A hand's torque of up to 10 N m has to pass from outside an oil-filled tank to an insulating rotor, which is moulded round this part from 12 mm below the cover's underside. From 10 mm below that underside it runs in a 20 mm bore up to a thrust face 1 mm above, is held by a 4 mm cross pin 9 mm off the axis and 5 mm below, passes two O-rings of 3 mm cord in a 20.7 mm bore between 13 and 20.5 mm up, and leaves through a 16 mm bore. A flat handle 4 mm thick and 22 mm wide slides edgewise through it, centred 62 mm up on a 4.9 mm pin. Its nose rests 51 mm up in a slotted metal crown, 37.5 mm off the axis and earthed through the tank's cover, and the handle has to bond this part to it. The outside end meets damp air, and 5,000 are made a year.

The fork for the handle decides the material. At 10 N m the handle presses each cheek with about 1 kN, some 9.5 mm above the fork's floor. On a section modulus of 46 mm³ that is roughly 200 MPa, near the yield of plain stainless bar. 17-4PH, bought aged, has ample reserve and does not rust under the seals.

It is turned, then the fork is milled 4.25 mm wide. The stem is 15.9 mm, which squeezes the O-rings by 20 %, and its tapered end leads them on. The journal is 19.8 mm and ends in a shoulder against the thrust face.

A groove 4.6 mm wide takes the cross pin and leaves 0.3 mm of end float. Inside the rotor, a knurl carries the torque and a second groove, 4 mm wide, locks it lengthwise. The fork's floor falls by 1° toward the handle's nose.

The model, in OpenSCAD:

```openscad
// Spindle.

$fn = 96;

BORE_D = 20;
THRUST_H = 1;
RETAINER_D = 4;
RETAINER_R = 9;
RETAINER_Z = 5;
SPINDLE_Z = 42;
PLUG_BORE = 16;
JOURNAL_D = BORE_D - 0.2;
STEM_D = PLUG_BORE - 0.1;
SPINDLE_H = 70;
SPINDLE = [[0, -SPINDLE_Z], [JOURNAL_D / 2 - 1, -SPINDLE_Z], [JOURNAL_D / 2, 1 - SPINDLE_Z], [JOURNAL_D / 2, THRUST_H],
           [STEM_D / 2, THRUST_H], [STEM_D / 2, SPINDLE_H - 2], [STEM_D / 2 - 1, SPINDLE_H], [0, SPINDLE_H]];
// the groove that locks the spindle in the rotor
LOCK_Z = 29;
LOCK_W = 4;
LOCK_D = 16;
END_FLOAT = 0.3;
GROOVE_D = 2 * (RETAINER_R - END_FLOAT) - RETAINER_D;
GROOVE_W = RETAINER_D + 2 * END_FLOAT;
GUIDE_H = 62;
GUIDE_SEAT = 5;
HANDLE_W = 22;
HANDLE_T = 4;
FORK_W = HANDLE_T + 0.25;
FORK_H = GUIDE_H - HANDLE_W / 2;
FORK_TILT = 1;  // the floor falls toward the nose, so the handle bears on both spindle and crown and bonds them

module make_ring(bore, outside, thick) {
    linear_extrude(thick)
        difference() {
            circle(d = outside);
            circle(d = bore);
        }
}

module spindle() {
    difference() {
        // the end in the rotor is knurled, the other leads the O-rings on
        rotate_extrude()
            polygon(SPINDLE);
        translate([0, 0, -LOCK_Z])
            make_ring(LOCK_D, BORE_D, LOCK_W);
        translate([0, 0, -RETAINER_Z - GROOVE_W / 2])
            make_ring(GROOVE_D, BORE_D, GROOVE_W);
        translate([-STEM_D / 2, 0, FORK_H])
            rotate([0, FORK_TILT, 0])
                linear_extrude(HANDLE_W)
                    square([2 * JOURNAL_D, FORK_W], center = true);
        translate([0, 0, GUIDE_H])
            rotate([90, 0, 0])
                cylinder(d = GUIDE_SEAT, h = BORE_D, center = true);
    }
}

spindle();
```
